Eleven like panels and a door close a simulator ball whose outside, a sphere of 900 mm radius, is also the track for its drive wheels. Each panel is a regular spherical pentagon: seen from the ball's centre, its seams lie 31.7° from its middle and its corners 37.4°. A wheel may press anywhere with 2.8 kN at rest, and with up to 3.6 kN for moments, on a patch of about 17 mm radius. An instructor must see the rider through it. The aluminium frame behind can be set to suit the panel's inner face and offers 25 M8 threads: three along each seam at 9.5° steps, 1.55° inside it; one 1.8° in from each corner; and five at 12.5° steps, the third in the panel's middle, on the line from one corner to the opposite seam. Nothing may stand proud of the sphere. Temperature shifts by 15 K either way, and 132 panels are needed a year.

Clear and tough means polycarbonate. The wheel sets the thickness: at 16 mm the load bends the shell to 3 × 1.37 × 2,800 / (2π × 16²) × (ln(67/17) + 0.62) = 14 MPa, and the curve's own compression takes off about 2. Polycarbonate bears about 14 MPa for good. The 3.6 kN passes that, but only for moments. At 12 mm it would be 23 at rest.

With 132 alike, one form pays. The sheet is heated and formed to the sphere, then routed and drilled in its final shape, so forming errors don't move the holes.

Polycarbonate grows more than the frame, by 42 × 10⁻⁶ × 15 × 560 = 0.35 mm at a corner screw. The holes are therefore 14 mm, which leaves 2 mm of rubber round a 10 mm screw step. A 20 mm seat about 4 mm deep sinks each low head under the track. Every edge stands 1.5 mm back from its seam.

The part in build123d (millimetres):

```python
"""Panel."""

from math import atan, cos, degrees, radians, sqrt, tan
from build123d import *

BALL_R = 900
PANEL_T = 16
SEAM_GAP = 3
SHELL_IN = BALL_R - PANEL_T
EDGE_TILT = degrees(atan(2 / (1 + sqrt(5))))  # from a pentagon's middle to the middle of an edge
CORNER_TILT = degrees(atan(tan(radians(EDGE_TILT)) / cos(radians(36))))  # and to a corner
SEAM_SCREW_STEP, SEAM_SCREW_ASIDE, CORNER_SCREW_IN, BRACE_SCREW_STEP = 9.5, 1.55, 1.8, 12.5  # degrees on the ball
STEP_D, STEP_L, STEP_HEAD, WASHER_RIM = 10, PANEL_T - 3.5, (18, 3), 0.5
DRILL_CONE = tan(radians(90 - 118 / 2))  # the seats keep the drill's cone
PANEL_HOLE = 14
PANEL_BORE = 20
RIB_W = 90
BRACE_W = 70
RIB_R, BRACE_R = (sqrt(SHELL_IN**2 - (w / 2) ** 2) for w in (RIB_W, BRACE_W))  # the edges of the frame's strips touch the panel
PANEL_STEP_R = RIB_R / cos(radians(SEAM_SCREW_ASIDE)) + STEP_D / 2 * tan(radians(SEAM_SCREW_ASIDE))
FRICTION_T = 1
ARM_H = BRACE_W - 2 * FRICTION_T  # of the door's hinge arm; this panel doesn't use it
PAD_ASIDE = 1.2
PAD_R = sqrt(SHELL_IN**2 - (ARM_H / 2) ** 2)
DOOR_STEP_R = PAD_R / cos(radians(PAD_ASIDE)) + STEP_D / 2 * tan(radians(PAD_ASIDE))


def way(place, local=(0, 0, 1)):
    """A direction of that place, as seen from outside it."""
    return (place * Pos(*local)).position - place.position


def spot(place, *point):
    return (place * Pos(*point)).position


def turned(profile):
    """The solid that an outline of (radius, z) sweeps about z."""
    with BuildPart() as part:
        with BuildSketch(Plane.XZ):
            Polygon(*profile, align=None)
        revolve(axis=Axis.Z)
    return part.part


EDGES = [Rot(0, 0, 36 + 72 * k) * Rot(0, EDGE_TILT, 0) * Rot(0, 0, 90) for k in range(5)]  # x along the seam, y into the panel
CORNERS = [Rot(0, 0, 72 * k) * Rot(0, CORNER_TILT, 0) for k in range(5)]


def seam_holes(side):
    return [Rot(0, k * SEAM_SCREW_STEP, 0) * Rot(-side * SEAM_SCREW_ASIDE, 0, 0) for k in (-1, 0, 1)]


NODE_HOLES = [Rot(0, 0, 120 * k) * Rot(0, -CORNER_SCREW_IN, 0) for k in range(3)]
BRACE_HOLES = [Rot(0, k * BRACE_SCREW_STEP, 0) for k in range(-2, 3)]
PANEL_HOLES = [edge * hole for edge in EDGES for hole in seam_holes(1)] + [corner * NODE_HOLES[0] for corner in CORNERS] + BRACE_HOLES
PANEL_EDGE_GAPS = [SEAM_GAP / 2] * 5


def at_radius(holes, r):
    return [hole * Pos(0, 0, r) for hole in holes]


PANEL_SEAT_R, DOOR_SEAT_R = (r + STEP_L - WASHER_RIM + (PANEL_BORE - STEP_HEAD[0]) / 2 * DRILL_CONE for r in (PANEL_STEP_R, DOOR_STEP_R))  # at the cone's rim
gaps = PANEL_EDGE_GAPS
holes = PANEL_HOLES
hole = PANEL_HOLE
seat = PANEL_SEAT_R

low = -(PANEL_BORE - hole) / 2 * DRILL_CONE
bore = turned([(0, -PANEL_T), (hole / 2, -PANEL_T), (hole / 2, low), (PANEL_BORE / 2, 0), (PANEL_BORE / 2, PANEL_T), (0, PANEL_T)])
with BuildPart() as panel:
    Sphere(BALL_R, rotation=(0, 90, 0))
    Sphere(SHELL_IN, rotation=(0, 90, 0), mode=Mode.SUBTRACT)
    for edge, gap in zip(EDGES, gaps):
        split(bisect_by=Plane(spot(edge, 0, gap, 0), z_dir=way(edge, (0, 1, 0))))
    with Locations(*at_radius(holes, seat)):
        add(bore, mode=Mode.SUBTRACT)

result = panel.part
```
